We need a guard that keeps fingers off the coil where it stands out of a transformer's core. The same part must fit both faces, so we need 400,000 a year.

Heights are from the core's face, other sizes from the coil's centre. The coil former is 43.6 mm wide, 33.0 mm long and 14.9 mm high; tape reaches 16.2 mm. At each end are lugs at ±18.5 mm, 2.4 mm wide and 0.7 mm proud. Their square undersides are at 5.2 mm, and they slope back to nothing at 8.5 mm. Ledges at both ends offer a seat at 1.4 mm.

Up to four leads, 2.8 mm thick, leave through open slots at one end, between -2.2 and 10.9 mm. Their tops are at 14.4 mm, and they must not lift out. Keep below 21 mm. It goes on without tools, for good. The coil runs at 105 °C.

The guard has to flex once and then hold, which suits unfilled nylon: PA6 V0, injection moulded with 1 mm walls. It measures 46 x 35.6 x 18 mm, which leaves 0.8 mm above the tape.

Each end wall has two windows, 2.8 x 3.7 mm, 0.2 mm clear of the lugs all round. On the way down the walls ride up the slopes and spread by 0.44 mm. They spring back when the windows pass, and the lugs' square undersides hold them.

The side walls stop on the core. The end walls are cut 1.4 mm short so that they sit on the ledges. A notch in one end wall, 14.2 mm wide at its mouth, lets the leads out. Its top is at 14.6 mm, only 0.2 mm above them, so they cannot leave their slots. Its corners are rounded to 1 mm.

The walls have 0.5° of draft, and two small slides form the windows.

The part in build123d (millimetres):

```python
"""Cover."""

from build123d import *

DRAFT = 0.5
STACK = 22.2
BORE = 22.6
LUG_PITCH = 37
LUG_W = 2.4
LUG_H = 3.3
CATCH_H = 5.2  # from the core's face to the lugs
TAB_T = 1.2
TAB_Z = BORE / 2 + TAB_T
PLAY = 0.2
COVER_W, COVER_L, COVER_H, COVER_R = 46, 35.6, 18, 1.3
WALL = 1
NOTCH_X, NOTCH_W, NOTCH_H, NOTCH_R = 4.3, 14.2, 14.6, 1
RIM_RELIEF = TAB_Z - STACK / 2


def cover_block(wall=0):
    """The cover's outside, or, less its walls, its inside."""
    with BuildPart() as block:
        with BuildSketch():
            Rectangle(COVER_W - 2 * wall, COVER_L - 2 * wall)
        extrude(amount=COVER_H - wall, taper=DRAFT)
        fillet(block.edges() - block.edges().group_by(Axis.Z)[0], max(COVER_R - wall, 0.4))
    return block.part


def snap_windows(reach):
    """Through both end walls."""
    with BuildPart() as windows:
        with BuildSketch(Plane.XZ), Locations((0, CATCH_H + LUG_H / 2)), GridLocations(LUG_PITCH, 0, 2, 1):
            Rectangle(LUG_W + 2 * PLAY, LUG_H + 2 * PLAY)
        extrude(amount=reach, both=True)
    return windows.part


with BuildPart() as cover:
    add(cover_block())
    add(cover_block(WALL), mode=Mode.SUBTRACT)
    # The end walls stop short of the core and sit on the bobbin's tabs
    Box(COVER_W - 2 * WALL - PLAY, COVER_L, 2 * RIM_RELIEF, mode=Mode.SUBTRACT)
    # Lead notch, rounded at its top and its mouth
    with BuildSketch(Plane.XZ), Locations((NOTCH_X, NOTCH_H / 2)):
        Trapezoid(NOTCH_W, NOTCH_H, 90 - 2 * DRAFT)
    extrude(amount=COVER_L, mode=Mode.SUBTRACT)
    fillet(cover.edges().filter_by(Axis.Y).filter_by_position(Axis.X, NOTCH_X - NOTCH_W, NOTCH_X + NOTCH_W), NOTCH_R)
    add(snap_windows(COVER_L), mode=Mode.SUBTRACT)

result = cover.part
```
